The front wall of a boiler furnace is a row of upright water tubes with steel fins between them. Water and steam rise through the tubes and keep the wall cool.

- Each tube joins two level headers, 219 mm outside with a 12.5 mm wall. Their axes are 7,393 mm apart, one straight above the other.
- The header holes are 89.1 mm, at 152 mm pitch.
- Design pressure is 47.5 bar, with water boiling at 262 °C. The water test is at 71 bar.
- The flame side receives 121 kW/m² on average.
- When the boiler is lifted, cold and empty, a beam shares the hangers' pull among 54 tubes, about 7.3 kN each on average. It acts 395 mm outside the tube's axis.
- The yearly need is 768.

At 768 a year the tube should need as little work as possible. It is straight boiler tube in P355, 88.9 × 5 mm, sawn square to 7,233 mm.

Each end stops 80 mm from its header's axis. The header's bore has a radius of 97 mm, so the tube passes right through the wall and stands up to 17 mm proud inside. The joint is then welded from outside.

Design pressure gives a hoop stress of 4.75 × 83.9 / (2 × 5) = 40 MPa, and the water test 60 MPa. The wall is also thin enough to pass the heat: 121,000 × 0.005 / 40 = 15 K between its faces.

The lift is the harder case. The offset pull makes a moment of 7.3 kN × 395 mm = 2.9 kNm. If one section took all of it, the stress would be 2.9 × 10⁶ / 26,200 = 110 MPa, under a third of P355's yield. Tubes beside the hangers take more than the average, so this is to be tested.

CAD program (OpenSCAD, mm):

```openscad
// Front wall tube.

$fn = 192;

DRUM_Y = 7450;
WATER_Z = 1250;
STEAM_Z = 9400;
WALL_TUBE = [88.9, 5];
TUBE_R = WALL_TUBE[0] / 2;
CROWN = 181;  // from the back of the cladding to the tubes' crowns
WALL = CROWN + TUBE_R;
SLOPE = 3;  // of floor, roof and end headers
FLOOR_RISE = (DRUM_Y - WALL) * tan(SLOPE);
END_TUBE_STOP = 80;

function span_of(span) = span[1] - span[0];

FRONT_Z = [WATER_Z + FLOOR_RISE, STEAM_Z - FLOOR_RISE];  // of the headers' axes
length = span_of(FRONT_Z) - 2 * END_TUBE_STOP;

d = WALL_TUBE[0];
wall = WALL_TUBE[1];

linear_extrude(height = length)
    difference() {
        circle(d / 2);
        circle(d / 2 - wall);
    }
```
